The body of a wall-mounted bath mixer joins two valves, a diverter, a spout and a riser. Datum: the centre of its horizontal axis.

- Valves at 75 mm left and right, facing forwards: G1/2, collar face 16 mm forward, flat seat 21 mm behind it, 18.2 mm cage with windows at any angle, O-ring 18x2.
- Inlet nipples behind them: M18x1, O-ring 16x1.5, face 20 mm back.
- Riser above, spout below: 20 mm spigots 14.4 mm long, stepped down to 18.4 mm from 8.5 mm inside the shoulder for an O-ring 16x1.5, shoulders at 27 mm, each locked by an M6 screw from behind, 4.5 mm inside the shoulder.
- Diverter gland: M20x1, O-ring 18x2, face 22 mm forward. Its 10 mm crank pin, 4 mm off centre, moves a 16.5 mm upright shuttle and must stop at 43 degrees under 6 N·m.
- Water: 80 °C, 10 bar, 25 bar test, passages of 45 mm² or more.
- 150 N down, 99.5 mm forward.
- 20,000 a year, no permanent moulds.

Seven neighbours and a branching waterway call for one hollow casting. I choose brass CC754S, sand cast round a single core and chromed. The mould parts level through bridge and barrels, and the upright bosses have draft: 0.7 mm on the radius over 27 mm.

The valve windows can face anywhere, so each cage gets a ring chamber 23 mm across and 10.5 mm long. That leaves about 50 mm² round the cage. The 29 mm barrel then has a 3.0 mm wall, and the test puts 2.5 × 11.5 / 3.0 = 9.6 MPa in it.

The bridge narrows from 39 mm at the centre to about 20 mm at the barrels, following the waterway. Behind the diverter's port a wall at least 2 mm thick stays, with a curved slot for the crank pin. At its end a 6 N·m hand presses with 6 / 0.004 = 1,500 N, about 75 MPa on the wall. The upper boss is drawn out at the back to give its locking screw more thread.

The model, in FreeCAD:

```python
"""Body."""

import math
import FreeCAD as App
import Part
from FreeCAD import Vector

CENTRES = 150
G12 = 20.955
FINE = 1
PORT = 20
PORT_SEAL = 21.2
INLET = 18
INLET_SEAL = 18.4
NECK_L = 3
SPIGOT_D = 20
REGISTER_L = 8.5
LOCK_D = 6
LOCK_AT = 4.5
BARREL_D, BARREL_BACK, BARREL_FRONT = 29, 20, 16
BRIDGE = [(0, 19.5), (16, 18.2), (31, 15), (45, 11.8), (58, 10), (CENTRES / 2, 9.5)]  # x, radius
BOSS_Z, BOSS_TOP_D, BOSS_LOW_D = 27, 26.5, 32
BOSS_DRAFT = 0.7  # the upright bosses taper to leave the sand
LUG_R = 6  # the upper boss is drawn out behind, to carry its screw
BOSS_FRONT, BOSS_FRONT_D = 22, 30
WATERWAY = [(0, 13.5), (16, 13), (31, 11), (45, 8), (58, 6.2), (66, 5.5)]  # x, radius
CHAMBER_D, CHAMBER_Z, VALVE_INLET, INLET_DEPTH = 23, (-3.5, 7), 11, 12  # the chamber leads the water round the cage, whichever way its windows face
SEAT_WALL_D = 26  # the core keeps out of this round behind each valve's chamber
STOP_WALL, PORT_END = [(11, 6.5), (19, 14.5)], 10.5  # the wall behind the diverter's port, and the port's floor
SHUTTLE_BORE, SEAL_END = 17, 9.5
HEAD_DOWN = 21
SWING = 35
CRANK = 4
PIN_D = 10
OVERSWING, STOP_PLAY = 8, 0.2  # rubber washers on the shuttle end the swing; the crank pin's slot in the body runs on so far, and stops only a hard hand
GLAND_IN = 8.5
FULL_SWING = SWING + OVERSWING
STOP_ANGLE = FULL_SWING - 2 * math.degrees(math.asin(STOP_PLAY / 2 / CRANK))
SIDES = (-CENTRES / 2, CENTRES / 2)


def forward(piece, x=0):
    """Turns a piece's z to point out of the wall."""
    return piece.rotated(Vector(0, 0, 0), Vector(1, 0, 0), 90).translated(Vector(x, 0, 0))


def backward(piece, x=0):
    """Turns a piece's z to point into the wall."""
    return piece.rotated(Vector(0, 0, 0), Vector(1, 0, 0), -90).translated(Vector(x, 0, 0))


def turned(side):
    """A solid about Z, from the corners (radius, z) of its side."""
    points = [(0, side[0][1]), *side, (0, side[-1][1]), (0, side[0][1])]
    outline = Part.makePolygon([Vector(r, 0, z) for r, z in points])
    return Part.Face(outline).revolve(Vector(0, 0, 0), Vector(0, 0, 1), 360)


def rod(d, z0, z1):
    return Part.makeCylinder(d / 2, z1 - z0, Vector(0, 0, z0))


def blend(body, solid, radius):
    """Adds the solid to the part and rounds the seam."""
    old = Part.Compound(body.Edges + solid.Edges)

    def on_seam(edge):
        middle = Part.Vertex(edge.valueAt(edge.getParameterByLength(edge.Length / 2)))
        return old.distToShape(middle)[0] > 1e-3

    joined = body.fuse(solid).removeSplitter()
    return joined.makeFillet(radius, [edge for edge in joined.Edges if on_seam(edge)])


def port(d, seal, depth):
    """A tapped hole under z = 0, with a bore for the O-ring at its mouth."""
    return turned([(d / 2, -depth), (d / 2, -NECK_L), (seal / 2, -NECK_L), (seal / 2, -0.5), (seal / 2 + 0.5, 0), (seal / 2 + 0.5, 1)])


def swelling(rows):
    """A solid about X, fullest in the middle."""
    end, end_r = rows[-1]
    curve = Part.BSplineCurve()
    curve.interpolate([Vector(-x, r, 0) for x, r in rows[:0:-1]] + [Vector(x, r, 0) for x, r in rows])
    outline = Part.Wire([
        curve.toShape(),
        Part.LineSegment(Vector(end, end_r, 0), Vector(end, 0, 0)).toShape(),
        Part.LineSegment(Vector(end, 0, 0), Vector(-end, 0, 0)).toShape(),
        Part.LineSegment(Vector(-end, 0, 0), Vector(-end, end_r, 0)).toShape(),
    ])
    return Part.Face(outline).revolve(Vector(0, 0, 0), Vector(1, 0, 0), 360)


def top_boss():
    sections = []
    for z, r in ((0, BOSS_TOP_D / 2 + BOSS_DRAFT), (BOSS_Z, BOSS_TOP_D / 2)):
        c = r - LUG_R
        lug = c + LUG_R * math.sqrt(0.5)
        back = -r * math.sqrt(0.5)
        sections.append(Part.Wire([
            Part.LineSegment(Vector(r, 0, z), Vector(r, c, z)).toShape(),
            Part.Arc(Vector(r, c, z), Vector(lug, lug, z), Vector(c, r, z)).toShape(),
            Part.LineSegment(Vector(c, r, z), Vector(0, r, z)).toShape(),
            Part.Arc(Vector(0, r, z), Vector(back, back, z), Vector(r, 0, z)).toShape(),
        ]))
    return Part.makeLoft(sections, True).rotated(Vector(0, 0, 0), Vector(0, 0, 1), 45)


def body_outside():
    shoulder = 1.5 - BARREL_BACK
    barrel = turned([(BARREL_D / 2 - 2, -BARREL_BACK), (BARREL_D / 2, shoulder), (BARREL_D / 2, BARREL_FRONT)])
    barrel = barrel.makeFillet(3, [e for e in barrel.Edges if all(abs(v.Z - shoulder) < 1e-6 for v in e.Vertexes)])
    low_boss = (
        Part.makeCone(BOSS_LOW_D / 2 + BOSS_DRAFT, BOSS_LOW_D / 2, BOSS_Z)
        .rotated(Vector(0, 0, 0), Vector(0, 0, 1), -90)
        .rotated(Vector(0, 0, 0), Vector(0, 1, 0), 180)
    )
    front_boss = Part.makeCylinder(BOSS_FRONT_D / 2, BOSS_FRONT, Vector(0, 0, 0), Vector(0, -1, 0))

    body = swelling(BRIDGE)
    body = blend(body, top_boss(), 5)
    body = blend(body, low_boss, 5)
    body = blend(body, front_boss, 2)
    for x, turn in zip(SIDES, (180, 0)):
        body = blend(body, forward(barrel.rotated(Vector(0, 0, 0), Vector(0, 0, 1), turn), x), 5)
    return body


def body_waterway():
    """The cored room: a chamber round each valve's cage, and the passage between them."""
    seat_wall = rod(SEAT_WALL_D, -BARREL_BACK, CHAMBER_Z[0])
    chamber = rod(CHAMBER_D, *CHAMBER_Z)
    chamber = chamber.makeFillet(2, [e for e in chamber.Edges if isinstance(e.Curve, Part.Circle)])
    room = swelling(WATERWAY).cut(forward(turned(STOP_WALL)))
    for x in SIDES:
        room = room.cut(forward(seat_wall, x)).fuse(forward(chamber, x))
    return room.removeSplitter()


def stop_slot():
    """The room that the crank pin sweeps, with play at its sides and none at its ends."""
    r, a = PIN_D / 2 + STOP_PLAY, math.radians(STOP_ANGLE)
    x, y = CRANK * math.cos(a), CRANK * math.sin(a)
    tip_x, tip_y = (CRANK + r) * math.cos(a), (CRANK + r) * math.sin(a)
    middle = (a + math.pi) / 2
    mid_x, mid_y = x + r * math.cos(middle), y + r * math.sin(middle)
    outline = Part.Wire([
        Part.Arc(Vector(tip_x, 0, -tip_y), Vector(CRANK + r, 0, 0), Vector(tip_x, 0, tip_y)).toShape(),
        Part.Arc(Vector(tip_x, 0, tip_y), Vector(mid_x, 0, mid_y), Vector(x - r, 0, y)).toShape(),
        Part.LineSegment(Vector(x - r, 0, y), Vector(x - r, 0, -y)).toShape(),
        Part.Arc(Vector(x - r, 0, -y), Vector(mid_x, 0, -mid_y), Vector(tip_x, 0, -tip_y)).toShape(),
    ])
    return Part.Face(outline).extrude(Vector(0, -BOSS_FRONT, 0))


PLUG_BORE = [(SPIGOT_D / 2 + 0.5, BOSS_Z), (SPIGOT_D / 2, BOSS_Z - 0.5), (SPIGOT_D / 2, BOSS_Z - REGISTER_L), (INLET_SEAL / 2 + 0.5, BOSS_Z - REGISTER_L),
             (INLET_SEAL / 2, BOSS_Z - REGISTER_L - 0.5), (INLET_SEAL / 2, SEAL_END), (SHUTTLE_BORE / 2, SEAL_END)]
LOCKS = [Vector(0, 0, way * (BOSS_Z - LOCK_AT)) for way in (1, -1)]

valve_port = port(G12, PORT_SEAL, BARREL_FRONT - CHAMBER_Z[1] + 2).translated(Vector(0, 0, BARREL_FRONT))
valve_seat = rod(PORT - FINE, BARREL_FRONT - HEAD_DOWN, BARREL_FRONT)
valve_inlet = rod(VALVE_INLET, -BARREL_BACK, BARREL_FRONT)
inlet_port = port(INLET, INLET_SEAL, INLET_DEPTH - 1.5 * FINE).translated(Vector(0, 0, BARREL_BACK))
inlet_bore = rod(INLET - FINE, BARREL_BACK - INLET_DEPTH, BARREL_BACK)

body = body_outside().cut(body_waterway())
for x in SIDES:
    body = (
        body.cut(forward(valve_port, x))
        .cut(forward(valve_seat, x))
        .cut(forward(valve_inlet, x))
        .cut(backward(inlet_port, x))
        .cut(backward(inlet_bore, x))
    )
body = (
    body.cut(forward(port(PORT, PORT_SEAL, GLAND_IN + 1.5 * FINE).translated(Vector(0, 0, BOSS_FRONT))))
    .cut(forward(rod(PORT - FINE, PORT_END, BOSS_FRONT)))
    .cut(stop_slot())
    .cut(turned(PLUG_BORE + [(r, -z) for r, z in PLUG_BORE[::-1]]))
)
for lock in LOCKS:
    body = body.cut(Part.makeCylinder(LOCK_D / 2, BOSS_Z, lock, Vector(0, 1, 0)))  # M6

result = body.removeSplitter()
Part.show(result)
```
